- Hangs a small motor under an opening in a plastic deck. Datum: the motor's axis, at the deck's underside.
- Opening: a circle 102 mm across, cut off straight at x ±36 mm; so 72 mm wide in x, 102 mm long in y. Cooling air rises through it and needs most of its area.
- Deck screws: four, 2.9 mm, at x ±45, y ±8 mm, driven from below.
- Motor: 42 mm across, 100 g, below the part, with a 60 g rotor on its shaft; spigot 16 mm across and 2 mm high; four M3 threads at 16 mm radius, on the diagonals.
- Torque: 33 N mm at up to 1,500 rpm.
- The part must earth the motor's case, through an M4 ring terminal beside the motor.
- Free room: 120 × 60 mm. Wires pass its edges.
- Quantity: 20,000 a year.

The plate has to bridge the opening without closing it. It is a strip 104 × 36 mm: long enough to reach the screws at ±45 mm, and narrow enough to leave about 40 cm² of the opening to the air.

Steel 1.5 mm thick carries 160 g and 33 N mm with ease and gives the earth a sound path. The sheet is galvanised, so it needs no coating after the press.

A 16.2 mm hole centres the motor by its spigot. The eight screw holes are 3.4 mm. A 4 mm hole at x −29 takes a clinched M4 stud for the earth terminal, 8 mm outside the motor's rim, where a nut can be turned.

One compound die cuts it all, so the motor's centre stays true to the deck screws. Corners are rounded to 5 mm and the plate is tumbled, because wires pass its edges.

The model, in CadQuery:

```python
"""Motor plate. z = 0 is its lower face, on the motor; the deck's underside is at z = 1.5."""

import math
import cadquery as cq


def polar(r, angle):
    return r * math.cos(math.radians(angle)), r * math.sin(math.radians(angle))


def both_sides(*points):
    return [(side * x, y) for x, y in points for side in (-1, 1)]


CLEAR_D = 3.4
DRIVE_SCREWS = both_sides((45, -8), (45, 8))
MOTOR_PLATE, MOTOR_PLATE_T, MOTOR_PLATE_R = (104, 36), 1.5, 5
BOND_AT = (-29, 0)
BOND_D = 4
MOTOR_SPIGOT = 16
MOTOR_SCREWS = [polar(16, 45 + 90 * k) for k in range(4)]

result = (
    cq.Workplane("XY")
    .rect(*MOTOR_PLATE)
    .extrude(MOTOR_PLATE_T)
    .edges("|Z")
    .fillet(MOTOR_PLATE_R)
    .faces(">Z")
    .workplane(origin=(0, 0, 0))
    .hole(MOTOR_SPIGOT + 0.2)
    .faces(">Z")
    .workplane(origin=(0, 0, 0))
    .pushPoints([BOND_AT])
    .hole(BOND_D)
    .faces(">Z")
    .workplane(origin=(0, 0, 0))
    .pushPoints([*MOTOR_SCREWS, *DRIVE_SCREWS])
    .hole(CLEAR_D)
)
```
